- Two of these hold a touch display behind the window of an ABS housing that is 2.5 mm thick and flat inside at that place.
- Datum: the middle of the display. The display body is 70 mm wide, so its sides lie 35 mm out, and it is 10 mm deep from the housing's inner face to its circuit board.
- The board is 92 × 88 mm and 1.6 mm thick. Its four fixing holes lie 41 mm out to the sides and 32 mm up and down, for 2.9 × 9.5 mm tapping screws.
- No screw may show on the outside of the housing.
- A user may press the glass with 50 N, which pushes the board away from the housing.
- 2,000 a year; no money for a mould.

With no screws allowed outside, the rail has to be bonded to the housing, so I make it of ABS too: one adhesive suits both faces. It is cut from 10 mm sheet, and the sheet's thickness sets the display's depth without machining.

The rail is 10 mm wide and centred on the screw line 41 mm out. Its inner edge is then 1 mm clear of the display, and its outer edge is flush with the board. It is 80 mm long, which carries both screws and gives about 790 mm² of bond. A 50 N press shared by two rails pulls on that bond with only 0.03 MPa.

Two 2.3 mm holes, 64 mm apart, go right through for the tapping screws, which bite 7.9 mm deep. The corners have a 2 mm radius.

CAD program (FreeCAD, mm):

```python
"""Display rail. The origin is the middle of the face bonded to the housing, 41 to the side of the display's middle; Z points to the board, Y along the rail."""

import FreeCAD as App
import Part
from FreeCAD import Vector

SIDES = (-1, 1)
DISPLAY_HOLES = (82, 64)
LCD_T = 10
RAIL_SIZE = (10, 80)

RAIL_BORES = [Part.makeCylinder(2.3 / 2, LCD_T, Vector(0, side * DISPLAY_HOLES[1] / 2, 0)) for side in SIDES]

rail = Part.makeBox(RAIL_SIZE[0], RAIL_SIZE[1], LCD_T, Vector(-RAIL_SIZE[0] / 2, -RAIL_SIZE[1] / 2, 0))
rail = rail.makeFillet(2, [e for e in rail.Edges if e.BoundBox.ZLength > LCD_T / 2])
rail = rail.cut(RAIL_BORES)

result = rail
Part.show(result)
```
